- In a truck's drive gearbox a bevel pinion runs in two taper roller bearings, back to back. This part keeps their inner rings apart and so sets the bearings' play.
- Shaft: 20.02 mm in diameter.
- Inner rings: nominally 35.75 mm apart; the bearings' width tolerances shift this by some tenths. The facing ends are flat from the bore to 27.2 mm diameter. The cages turn just outside that.
- A nut clamps rings and part together. The clamp must outdo an axial force of up to 11 kN.
- Wanted: no play and no heavy preload.
- Oil bath; 150 a year.

No drawing tolerance can give zero play here, because the bearings' own widths vary by more than the play allowed. So the length is made to be adjusted. Its nominal length is 35.75 mm. It is turned a few tenths longer, and its end is lapped on assembly until the pair runs without play.

That calls for a soft steel that cuts and laps cleanly, and 11SMnPb30 does. It needs no hardening, since nothing slides on it.

The outside is 27 mm, almost the full flat of the rings' ends and still clear of the cages. The bore is 20.2 mm, so the sleeve slips over the shaft, and only its end faces locate anything. With 0.5 mm chamfers outside, the faces press on 210 mm². At 11 kN that is about 52 MPa, so the sleeve won't settle and let the play come back.

CAD program (CadQuery, mm):

```python
"""Pinion sleeve. Between the cones; it is lapped on assembly until the pair has no play."""

import cadquery as cq

B30204 = (20, 47, 15.25, 14, 12, 6.3, 14, 11.067, -77.809, 87.262, 13.134)
PAN_FLOOR = 266
PINION_SHOULDER = 206
NECK_SHOULDER, CUP_PROUD = PINION_SHOULDER + B30204[2] - B30204[4], 0.5  # the lower cup (outer ring) stands on a shoulder in the gearbox's case, and the upper one so far over the case's floor that a plate screwed down there always nips them
PINION_CUPS = (NECK_SHOULDER + B30204[4], PAN_FLOOR + CUP_PROUD - B30204[4])  # their backs face each other
PINION_TOP = PINION_CUPS[1] + B30204[2]

bore = B30204[0] + 0.2
outside = 27
length = PINION_TOP - PINION_SHOULDER - 2 * B30204[3]

tube = (
    cq.Workplane("XY")
    .circle(outside / 2)
    .extrude(length)
    .edges("%CIRCLE")
    .chamfer(0.5)
    .faces(">Z")
    .workplane()
    .hole(bore)
)

result = tube
```
